Three gears run in grease in a pocket on the underside of a column's foot plate, and this part closes the pocket from below. Datum is the large gear's axis and the foot plate's underside. The pocket has a 59 mm radius about that axis and a 23 mm radius about the motor's axis, 135 mm away, joined by tangents. Around it the foot plate is recessed 3.2 mm deep and 13.5 mm wide. The lift screw turns inside, and its end stands 4 mm above the underside. The foot plate is bolted flat on a deck, so nothing may stand proud. The cover carries no load but must keep grease in, and it comes off only for an overhaul. Two hundred are made yearly.

There are only 4 mm between the deck and the turning screw, so the cover has to be a flat sheet. I take 3 mm S235. In the 3.2 mm recess it stays 0.2 mm inside the foot plate's face and leaves 0.8 mm under the screw's end.

The outline follows the pocket, 13 mm wider all round, which leaves 0.5 mm of play in the recess and a continuous land for liquid gasket. Eight M4 countersunk screws run along the middle of that land, 6.5 mm from the pocket's edge: three on each long side and two more round the large end. Their heads need about 2.2 mm of the 3 mm and finish flush.

The piece is laser-cut and countersunk in a jig. Zinc plating protects it without adding a thickness that matters in the recess.

The part in OpenSCAD (millimetres):

```openscad
// Gear cover. z = 0 is its lower face, 0.2 above the foot plate's underside.

$fn = 96;

CLEAR = 4.5;  // M4
MODULE = 1.5;
WHEEL_TEETH = 72;
IDLER_TEETH = 42;
PINION_TEETH = 24;
IDLER_Y = MODULE * (WHEEL_TEETH + IDLER_TEETH) / 2;
MOTOR_Y = IDLER_Y + MODULE * (IDLER_TEETH + PINION_TEETH) / 2;
POCKET_R = [59, 23];
GEAR_RIM = 13;
GEAR_COVER_T = 3;
eps = 0.01;

// A point on a straight side of the gears' pocket, from the wheel's end (0) to the pinion's (1).
function pocket_side(side, along, grow) =
    let (
        r = POCKET_R[0] + along * (POCKET_R[1] - POCKET_R[0]) + grow,
        slope = (POCKET_R[0] - POCKET_R[1]) / MOTOR_Y
    )
    [side * r * sqrt(1 - slope * slope), along * MOTOR_Y + r * slope];

GEAR_COVER_SCREWS = concat(
    [for (side = [-1, 1], along = [0, 0.5, 1]) pocket_side(side, along, GEAR_RIM / 2)],
    [for (a = [225, 315]) (POCKET_R[0] + GEAR_RIM / 2) * [cos(a), sin(a)]]
);

// Through hole for an ISO 10642 screw, whose head lies flush with the lower face.
module countersunk(d, back) {
    hole = CLEAR / 2;
    head = 1.12 * d;
    translate([0, 0, -eps]) {
        cylinder(r = hole, h = back + 2 * eps);
        cylinder(r1 = head + eps, r2 = hole, h = head - hole + eps);
    }
}

module pocket_shape(grow) {
    hull() {
        circle(r = POCKET_R[0] + grow, $fn = 360);
        translate([0, MOTOR_Y]) circle(r = POCKET_R[1] + grow, $fn = 360);
    }
}

difference() {
    linear_extrude(height = GEAR_COVER_T) pocket_shape(GEAR_RIM);
    for (p = GEAR_COVER_SCREWS)
        translate(p) countersunk(4, GEAR_COVER_T);
}
```
